An enclosed generator set of 49 kN stands, and is dragged, on two long beams under its skid. This is the beam on the oil-drain side. Datum: x from the canopy's front end, z from the ground, depth inward from the skid's side.
- A 66 mm wide rail rests on it at z = 305. Floors butt against it at depth 66.
- Sloping noses close both ends of the 4,000 mm canopy length, rising from 45 mm inside each end to z = 112 at 65 mm outside it.
- Two fork tunnels cross at x = 1,630 and 2,630, each 300 mm wide at z = 7 and 220 mm at z = 115.
- Lashing boxes, 150 mm wide and 61 mm deep, sit flush with the side at x = 530, 2,140 and 3,500.
- Drag shackles need 55 mm holes at x = 85 and 3,915, z = 66.
- The oil drain needs a 26 mm hole at x = 1,245, z = 150. Its plug stands 29 mm proud.
- Mud and rain; 200 a year.

The beam has to be a foot, a fork carrier and a mounting for lashings at once. I fold it from 5 mm S235 after laser cutting, as a channel 305 mm high and 66 mm wide, and paint it with the welded skid.

The web is on the inside and the flanges point outward. The lashing boxes then fit between the flanges, and the drain plug ends 61 - 29 = 32 mm inside the skid's side, where the ground and passing objects don't reach it.

The fork tunnels cut the web, but 190 mm of height stays above them. On the forks each crossing carries 49 / 4 = 12.3 kN, which is 12,300 / (190 x 5) = 13 N/mm² in shear. Bending asks for more. Half the weight, spread over 4 m, is 24.5 / 4 = 6.1 kN/m, and 1.63 m of it hangs out beyond a fork: 6.1 x 1.63² / 2 = 8.1 kNm. The web above the tunnel and the upper flange have a section modulus of 41,000 mm³, so alone they would see 8,100,000 / 41,000 = 198 N/mm², too near the 235 of S235 for a jolting truck. The rail, a 5 mm channel 135 mm high, is therefore welded on before the skid is lifted. Together they have 112,000 mm³ and see 72 N/mm². Under each tunnel a 51 mm strip of the lower flange runs on. Without it, dragging would pull a 300 mm gap over the ground.

The lower flange stops 45 mm inside each canopy end, and the web slopes up from there to take the noses.

The part in CadQuery (millimetres):

```python
"""Near runner."""

import cadquery as cq

LENGTH = 4000
PLATE = 5  # skid stock
RUNNER_H = 305
RUNNER_W = 66
NOSE = 70
NOSE_HEEL = 45
NOSE_KNEE = 112
DRAG_HOLE, DRAG_X, DRAG_Z = 55, 85, 66
TUNNEL_X, TUNNEL_FOOT, TUNNEL_CROWN, TUNNEL_H = (1630, 2630), 300, 220, 115
DRAIN_AT = (1245, 150)
BOSS_THREAD = 24


def tunnel_line(x):
    low, high, foot = TUNNEL_FOOT / 2, TUNNEL_CROWN / 2, PLATE + 1.8
    return [(x + low, foot), (x + high, TUNNEL_H), (x - high, TUNNEL_H), (x - low, foot)]


def runner():
    zone, web, tip = 2 * PLATE, RUNNER_W - PLATE, NOSE - PLATE
    outer_face = cq.Workplane("XZ", origin=(0, RUNNER_W, 0))

    side = (
        outer_face
        .polyline([(NOSE_HEEL, zone), (LENGTH - NOSE_HEEL, zone), (LENGTH + tip, NOSE_KNEE),
                   (LENGTH + tip, RUNNER_H - zone), (-tip, RUNNER_H - zone), (-tip, NOSE_KNEE)])
        .close()
        .extrude(PLATE)
        .edges("|Y")
        .filter(lambda e: abs(e.Center().z - NOSE_KNEE) < 1)
        .fillet(zone)
    )
    bottom = (
        cq.Workplane("YZ", origin=(NOSE_HEEL, 0, 0))
        .moveTo(0, 0)
        .lineTo(RUNNER_W - zone, 0)
        .tangentArcPoint((zone, zone))
        .lineTo(RUNNER_W, NOSE_KNEE)
        .lineTo(web, NOSE_KNEE)
        .lineTo(web, zone)
        .tangentArcPoint((-PLATE, -PLATE))
        .lineTo(0, PLATE)
        .close()
        .extrude(LENGTH - 2 * NOSE_HEEL)
    )
    top = (
        cq.Workplane("YZ", origin=(-tip, 0, 0))
        .moveTo(0, RUNNER_H)
        .lineTo(RUNNER_W - zone, RUNNER_H)
        .tangentArcPoint((zone, -zone))
        .lineTo(RUNNER_W, 2 * NOSE_KNEE)
        .lineTo(web, 2 * NOSE_KNEE)
        .lineTo(web, RUNNER_H - zone)
        .tangentArcPoint((-PLATE, PLATE))
        .lineTo(0, RUNNER_H - PLATE)
        .close()
        .extrude(LENGTH + 2 * tip)
    )
    body = side.union(bottom).union(top)

    for x in TUNNEL_X:
        body = body.cut(outer_face.polyline(tunnel_line(x)).close().extrude(PLATE))
        body = body.cut(
            cq.Workplane(origin=(x, web - zone, 0))
            .box(TUNNEL_FOOT, PLATE + zone, zone + 1, centered=(True, False, False))
        )
    return body.cut(
        outer_face.pushPoints([(DRAG_X, DRAG_Z), (LENGTH - DRAG_X, DRAG_Z)])
        .circle(DRAG_HOLE / 2)
        .extrude(PLATE)
    )


drain = (
    cq.Workplane("XZ", origin=(0, RUNNER_W, 0))
    .center(*DRAIN_AT)
    .circle((BOSS_THREAD + 2) / 2)
    .extrude(PLATE)
)

result = runner().cut(drain)
```
